- Carries a few cables, 4 to 9 mm thick, low under a conveyor section 1,010 mm long, and keeps them off the floor.
- It rests on two cross ties 50 mm wide, whose middles are 880 mm apart. Each has one flush M6 thread on the trough's middle line.
- The cables arrive from the next section about 25 mm above the ties' top face, in a bundle up to 26 mm across.
- They are laid on site, from above, after the trough is in, and must stay put when someone pulls on one.
- Load: 2 kg of cable, and a hand that leans on the middle with 200 N.
- 90 a year, dry and dusty.

Cables laid from above ask for an open channel. A flat strip 80 mm wide and 2 mm thick would bend for good under the leaning hand: 200 × 880 / 4 / 53 = 830 MPa. With both long edges folded up to 40 mm, the same sheet sees about 26 MPa.

The trough is 970 mm long, so it reaches past both ties and stays inside its section. The ends are open for the cables. It is laser-cut from 2 mm aluminium, folded twice and powder coated. Inside it is 76 mm wide, nearly three times the bundle.

Two 6.6 mm holes, 880 mm apart, take the M6 screws. Four pairs of 4 × 10 mm slots lie every 200 mm along the floor. A cable tie goes down one slot and up the other, 40 mm across, and grips the bundle against a pull.

CAD program (FreeCAD, mm):

```python
"""Deck trough."""

import FreeCAD as App
import Part
from FreeCAD import Vector

DECK_L = 1010
THIN = 2
CLEAR = {3: 3.4, 4: 4.5, 5: 5.5, 6: 6.6, 8: 9, 12: 13.5}  # ISO 273 clearance holes
DECK_STANDS = (-440, 440)
TRAY_H = 40
TROUGH_W = 80


def spaced(count, pitch, middle=0):
    return [middle + pitch * (k - (count - 1) / 2) for k in range(count)]


def long_edges(shape, length, z):
    """The edges of the full length that lie at this height."""
    return [e for e in shape.Edges if abs(e.Length - length) < 1e-4 and abs(e.CenterOfMass.z - z) < 1e-4]


width = TROUGH_W
ends = spaced(2, DECK_L - 40)
stands = DECK_STANDS
length = ends[1] - ends[0]

way = Part.makeBox(width, length, TRAY_H, Vector(-width / 2, ends[0], 0))
way = way.cut(Part.makeBox(width - 2 * THIN, length, TRAY_H, Vector(-width / 2 + THIN, ends[0], THIN)))

# the bends, inside and outside
way = way.makeFillet(THIN, long_edges(way, length, THIN))
way = way.makeFillet(2 * THIN, long_edges(way, length, 0))

cuts = [Part.makeCylinder(CLEAR[6] / 2, THIN + 2, Vector(0, y, -1)) for y in stands]
for x in spaced(width // 40, 40):  # slots for the ties that grip the cables
    for y in spaced(int(length) // 200, 200):
        cuts.append(Part.makeBox(4, 10, THIN + 2, Vector(x - 2, y - 5, -1)))

result = way.cut(cuts)
Part.show(result)
```
